Four of these go on every cabinet, one on each door and drawer, which makes 12,000 a year. That is enough to pay for a tool.

The knob sits on a flat wooden face 19 mm thick. An M4 x 30 screw comes through from behind, with 1.9 mm of washers under its head. From the doors' faces to the front edge of the overhanging top is 36 mm, and the knob must stay behind that edge. A door lets go at 20 N, but the worst case is a 25 kg child hanging on an open drawer: 245 N sideways, perhaps at the knob's very tip. Fingers need room to hook behind it. It will be handled daily with damp or gloved hands, and should look at home on country-style furniture.

I chose die-cast zinc, plated with nickel over copper: strong at this size, and a cast shape costs no extra work per piece. The knob stands 25 mm out, 11 mm inside the limit. Its 28 mm square head has a domed face, and starts 17 mm from the wood to leave finger room.

The head is hollow from behind with 2.5 mm walls, so the only heavy lump left is the stem, about 11.5 mm thick where it meets the dome. It can shrink there and leave a dimple in the face, so the first castings are to be checked for this before plating. Head and stem taper towards opposite ends from one parting plane at the head's rim, so the die opens straight.

The stem is 10 mm across at its foot. There, 245 N at 25 mm gives 6.1 Nm and about 64 MPa round the threaded hole, which zinc takes. The wood is the weak spot: levering about the foot's edge, 5 mm from the screw, pulls the screw with over 1.2 kN and will crush the wood there, so this load is to be tested.

After the wood and washers, 9.1 mm of screw is left. The M4 thread is 14 mm deep in a 19 mm hole, so the screw tightens before it bottoms. The dome's edge is rounded 1 mm.

CAD program (CadQuery, mm):

```python
"""Knob."""

import cadquery as cq

EASE = 1
KNOB, KNOB_H, KNOB_CORNER, DOME_R = 28, 25, 4, 30
STEM_D, STEM_H, KNOB_WALL, DRAFT = 10, 17, 2.5, 2
KNOB_THREAD, KNOB_TAP, KNOB_DRILL, KNOB_DEEP = 4, 14, 3.3, 19  # M4 x 0.7 furniture knob screw


def pillow(wall=0):
    """The knob's square, domed head, or the hollow under it."""
    outline = (
        cq.Sketch()
        .rect(KNOB - 2 * wall, KNOB - 2 * wall)
        .vertices()
        .fillet(KNOB_CORNER - wall / 2)
    )
    dome = cq.Workplane("XZ", origin=(0, 0, KNOB_H - DOME_R)).sphere(DOME_R - wall)
    return (
        cq.Workplane("XY", origin=(0, 0, STEM_H))
        .placeSketch(outline)
        .extrude(KNOB_H - STEM_H + 1, taper=2 * DRAFT)
        .intersect(dome)
        .faces("%SPHERE")
        .edges()
        .fillet(EASE / 2 if wall else EASE)
    )


def knob_casting():
    # the stem ends inside the wall of the head
    stem = cq.Workplane("XY").circle(STEM_D / 2).extrude(KNOB_H - KNOB_WALL / 2, taper=-DRAFT)
    # the ring where the stem meets the hollow's dome
    root = cq.selectors.BoxSelector(
        (-STEM_D, -STEM_D, STEM_H), (STEM_D, STEM_D, KNOB_H), boundingbox=True
    )
    return pillow().cut(pillow(KNOB_WALL)).union(stem).edges(root).fillet(EASE)


result = (
    knob_casting()
    .faces("<Z")
    .workplane(origin=(0, 0, 0))
    .hole(KNOB_DRILL, KNOB_DEEP)
    .faces("<Z")
    .workplane(origin=(0, 0, 0))
    .hole(KNOB_THREAD, KNOB_TAP)
)
```
